Leads pass from a drone's tubular arm up into a motor controller's case, and this piece protects them and closes the gap. Heights are from the tube's axis. The tube is 30 mm across with a 1 mm wall and has an 18 mm hole in its top. The case's floor lies from 16.5 to 18.5 mm, with a hole of at least 19 mm on the same centre. The controller board's underside is at 20.5 mm and is screwed down after the leads are in. Two supply leads of about 4.5 mm and four thin ones go through. Vibration is constant, and the drone is hosed down daily. The yearly need is 6,000.

Both holes have metal edges that would saw through silicone leads, so the liner must cover each edge and also seal. Moulded EPDM does both and stands water and weather.

The sleeve is 18 mm outside with a 1 mm wall, which leaves a 16 mm way for the leads. The hole in a round tube dips at its sides: the inner edge is lowest at √(14² - 9²) = 10.7 mm. The sleeve reaches down to 10.4, so it covers the edge all round. A small chamfer at its foot helps it in.

A flange 22 mm across rests on the case's floor and bridges the wider hole there. It is 2.3 mm thick in a 2 mm gap, so the board squeezes it by 0.3 mm when it is screwed down. That shuts the floor without a screw of its own.

CAD program (CadQuery, mm):

```python
"""Cable bush. Lines the holes in the case's floor and in the tube. The board presses on its flange, which shuts the case"""

import cadquery as cq

POD_PLATE = 16.5
CASE_FLOOR = POD_PLATE + 2
ESC_Z = 20.5
CABLE_HOLE_D = 18

r, foot, top = CABLE_HOLE_D / 2, 10.4, ESC_Z + 0.3

# The (radius, height) profile revolved about Z
result = (
    cq.Workplane("XZ")
    .polyline([(r - 1, foot), (r - 0.3, foot), (r, foot + 0.3), (r, CASE_FLOOR), (r + 2, CASE_FLOOR), (r + 2, top), (r - 1, top)])
    .close()
    .revolve(360, (0, 0, 0), (0, 1, 0))
)
```
